Forklifts set pallets and a shuttle into a racking lane, and fork tips hit the right-hand rail end. This part takes the knocks and can be replaced. x counts from the lane's centre; heights from a level 180 below the pallet face.

- It bolts to the front of a 12.7 mm stop plate, which spans x 448 to 710, stands behind this part from height 20 to 178 (only to 105 inside x 527), and has M10 threads at (495, 38), (641, 38), (563, 161) and (641, 161).
- Inside x 527 the shuttle is carried in over it: stay below 135.
- Outside that, pallets pass over it: stay below 225, but stop a resting pallet from being dragged off the rail.
- Other bolt heads start at x 685.
- A pallet guide will be welded on near x 620.
- No edge may catch a pallet board.
- Blows only, no steady load; dry store.
- 400 a year.

Because this is the piece that gets hit, it should give before the stop plate does and be cheap to change. It is laser-cut and bent from 3.04 mm S235, powder coated, and held by four M10 bolts.

The section is a hat: two flanges lie on the stop plate, and the wall between them stands 40 mm in front, so a fork tip has that depth to dent before it reaches the plate. Above the wall the sheet slopes back to the upper flange.

Inside x 527 only the lower flange and the front wall go on, up to height 126, which lets the shuttle pass over. Outside it the sheet rises to 192, and from x 535 to 617 on to 212, which is 32 above the pallet face and stops a resting pallet. There it turns forward as a 46 mm shelf that falls by 8. With a bare front edge, 24 above the pallet face, it would let an incoming pallet board ride up only if the board's underside is above 204, and would catch a lower one. So the shelf has a second bend at that edge and a lip at 45 degrees, 26 forward and 26 down, which ends at 178, 2 below the pallet face, and the board rides up over both. The lip stays over 14 above the middles of the upper bolts, which leaves room for a socket. The outer edge at 666 leaves the neighbouring bolts free for a spanner.

CAD program (CadQuery, mm):

```python
"""Right guard. Hat section that shields the entry from the forks, with a shelf that is turned down; its flanges lie on y = 0."""

import cadquery as cq

T3 = 3.04
BEND_R = 3.2  # inside radius
CLEAR = 11  # clearance holes
GUARD_XS, GUARD_BOLTS = (448, 527, 666), ((495, 38), (641, 38), (563, 161), (641, 161))  # nose, shoulder and outer edge
GUARD_LINE, GUARD_NOSE_Z = [(0, 17), (0, 67), (-40, 67), (-40, 130), (0, 143), (0, 192)], 126
# The shelf's lip ends 2 below the pallet face, so that a board rides up over it
SHELF_LINE, SHELF_XS = [GUARD_LINE[-1], (0, 212), (-46, 204), (-72, 178)], (535, 617, 632)  # inner edge, and the outer one at its root and at its lip
RIGHT = (1, 0, 0)


def folded(line, t, x0, x1):
    """A bent sheet from x0 to x1: one face runs along the line (y, z), and the metal lies to its left."""
    points = [cq.Vector(*p) for p in line]
    ways = [(b - a).normalized() for a, b in zip(points, points[1:])]
    normals = [cq.Vector(-w.y, w.x) for w in ways]
    near, far, bends = [], [], []
    for k, p in enumerate(points):
        before, after = normals[max(k - 1, 0)], normals[min(k, len(ways) - 1)]
        q, turn = p + (before + after) * (t / (1 + before.dot(after))), before.cross(after).z
        near.append((p.x, p.y))
        far.append((q.x, q.y))
        if abs(turn) > 1e-9:
            bends.append((near[-1], BEND_R + t * (turn > 0)))
            bends.append((far[-1], BEND_R + t * (turn < 0)))
    sheet = cq.Workplane("YZ", origin=(x0, 0, 0)).polyline(near + far[::-1]).close().extrude(x1 - x0)
    for (y, z), radius in bends:
        sheet = sheet.edges(cq.selectors.NearestToPointSelector(((x0 + x1) / 2, y, z))).fillet(radius)
    return sheet


(nose, shoulder, edge), (inner, root, lip), (_, knee, tip, end) = GUARD_XS, SHELF_XS, SHELF_LINE
slope = cq.Vector(0, tip[0] - knee[0], tip[1] - knee[1])
shelf = cq.Plane(origin=(0, *knee), xDir=RIGHT, normal=cq.Vector(*RIGHT).cross(slope))
flat = slope.Length - T3  # just short of the lip's bend
start = tuple(a + (b - a) * flat / slope.Length for a, b in zip(knee, tip))

shelf_corner = (
    cq.Workplane(shelf)
    .polyline([(root, 8), (root + 3, 8), (lip, flat), (root, flat)])
    .close()
    .extrude(T3)
)
bolt_holes = cq.Workplane("XZ").pushPoints(GUARD_BOLTS).circle(CLEAR / 2).extrude(T3)

guard = (
    folded(GUARD_LINE, T3, shoulder, edge)
    .union(folded([*GUARD_LINE[:3], (GUARD_LINE[2][0], GUARD_NOSE_Z)], T3, nose, shoulder))
    .union(folded(SHELF_LINE, T3, inner, root))
    .union(shelf_corner)
    .union(folded([start, tip, end], T3, root, lip))
    .cut(bolt_holes)
)

result = guard
```
